This wall closes one side of a hexagonal satellite body between two decks 510 mm apart, and carries a 3.4 kg receiver and a 1 kg horizon sensor inside, at 12 g; one is needed a year. From the wall's middle (x to the right as seen from outside, y up), M4 threads in the corner posts lie at x ±428, y 0 and ±205, and the posts fill the space behind from x ±410 outward; M4 screws come through each deck at x 0 and ±260, 13 mm behind the wall's inner face. The receiver has M4 threads 316 × 134 mm apart about (−12, −25) and sheds heat through the wall; the sensor has them 144 × 100 mm apart about (−302, 122) and looks out through barrels of 90 mm at (−328, 122) and 26 mm at (−245, 120), while an M12 stud passes at (−400, 205), an 8 mm peg enters at (398, 205), and a honeycomb core of 756 × 476 mm, with a thin inner skin of its own and a window round each unit, is bonded behind.

Heat has to cross the wall and the core is bonded to it, so I use one aluminium sheet, 1.5 mm of 5052, laser cut and bent. With the core and its inner skin it forms a sandwich, which has the stiffness that the thin sheet lacks.

Top and bottom edges fold inward into lips 24 mm deep, which take clinch nuts for the deck screws in 5.4 mm holes. The folded wall is 509.6 ±0.3 mm high, 0.4 mm less than the space between the decks: two folds can easily be 0.3 mm out, and with only 0.1 mm to spare it might jam. Even the tallest wall, of 509.9 mm, goes in. Slotted shims, pushed in from outside at the deck screws, fill the gap that is left, 0.1 to 0.7 mm for both lips together. The lips stop 55 mm short of each end, at x ±383, and clear the posts by 27 mm. The ends stay flat and screw straight to the posts.

M4 holes are 4.5 mm. The barrel openings are 91 and 27 mm, half a millimetre clear all round, and the peg's hole is 8.2 mm so that it locates closely. All holes in the face are cut in the flat blank.

The part in build123d (millimetres):

```python
"""Sensor wall."""

import math
from build123d import *

CLEAR = {3: 3.4, 4: 4.5, 5: 5.5, 6: 6.6, 8: 9, 12: 12.5, 20: 20.5}
STUD = 12
FLOOR_Z, ROOF_Z = 925, 1435
BAY_H = ROOF_Z - FLOOR_Z
SHEET, LIP, LIP_PLAY = 1.5, 24, 0.2  # play at each deck, since folds scatter; shims at the deck screws fill it
WALL_A, WALL_HALF, WALL_SCREW = 774, 438, 428
LIP_SCREW_A = 761
LIP_SCREWS = (-260, 0, 260)
CLINCH_HOLE = 5.4
FITTING_Y = 205  # upper and lower post screws, stud and peg: distance from mid height
WING_PLUG_AT = (-400, FITTING_Y)
RECEIVER_MIRROR = (-12, -25, 296, 206)
SENSOR_PORTS = [(-328, 122, 90), (-245, 120, 26)]
SEAT_AT = (WALL_SCREW, FITTING_Y)
LOCK_PLAY = 0.2
PEG_X = -30
PEG_D = 8
RECEIVER = (332, 150, 55, 3)
HORIZON = (160, 116, 55, 1)
UNIT_EDGE = 8
HORIZON_AT = (-302, 122)


def polar(radius, angle):
    return radius * math.cos(math.radians(angle)), radius * math.sin(math.radians(angle))


def grid_of(length, width, x=0, y=0):
    return [(x + i * length / 2, y + j * width / 2) for i in (-1, 1) for j in (-1, 1)]


def unit_bolts(size, x=0, y=0):
    return grid_of(size[0] - 2 * UNIT_EDGE, size[1] - 2 * UNIT_EDGE, x, y)


def holes(points, d):
    """Round holes in the open sketch."""
    if points:
        with Locations(*points):
            Circle(d / 2, mode=Mode.SUBTRACT)


def flange(start, end, length, angle, t, radius=None):
    """Bends a flange from the edge of a sheet that lies on XY, to the left of start-end; a positive angle folds up."""
    radius, edge = radius or t, Vector(end) - Vector(start)
    way, side = edge.normalized(), math.copysign(1, angle)
    centre = Vector(0, t / 2 + side * (radius + t / 2))
    rim = lambda r, a: centre + Vector(polar(r, a - 90 * side))
    leg = Vector(polar(length, angle))
    with BuildSketch(Plane(start, x_dir=(way.Y, -way.X, 0), z_dir=-way)) as section:
        with BuildLine():
            for r in (radius, radius + t):
                ThreePointArc(rim(r, 0), rim(r, angle / 2), rim(r, angle))
            Line(rim(radius, 0), rim(radius + t, 0))
            Polyline(rim(radius, angle), rim(radius, angle) + leg, rim(radius + t, angle) + leg, rim(radius + t, angle))
        make_face()
    extrude(section.sketch, edge.length, dir=way)


WALL_SCREWS = [(side * WALL_SCREW, y) for side in (-1, 1) for y in (-FITTING_Y, 0, FITTING_Y)]
bolts = unit_bolts(RECEIVER, *RECEIVER_MIRROR[:2]) + unit_bolts(HORIZON, *HORIZON_AT)
ports = SENSOR_PORTS

half = BAY_H / 2 - LIP_PLAY - 2 * SHEET
with BuildPart() as wall:
    with BuildSketch():
        Rectangle(2 * WALL_HALF, 2 * half)
        holes(WALL_SCREWS + list(bolts), CLEAR[4])
        holes([WING_PLUG_AT], CLEAR[STUD])
        holes([(SEAT_AT[0] + PEG_X, SEAT_AT[1])], PEG_D + LOCK_PLAY)
        for x, y, d in ports:
            holes([(x, y)], d + 1)
    extrude(amount=SHEET)
    flange((55 - WALL_HALF, -half), (WALL_HALF - 55, -half), LIP - 2 * SHEET, -90, SHEET)
    flange((WALL_HALF - 55, half), (55 - WALL_HALF, half), LIP - 2 * SHEET, -90, SHEET)
    with Locations(*[Pos(x, y, LIP_SCREW_A - WALL_A) * Rot(90, 0, 0) for x in LIP_SCREWS for y in (-BAY_H / 2, BAY_H / 2)]):
        Cylinder(CLINCH_HOLE / 2, 4 * SHEET, mode=Mode.SUBTRACT)

result = wall.part
```
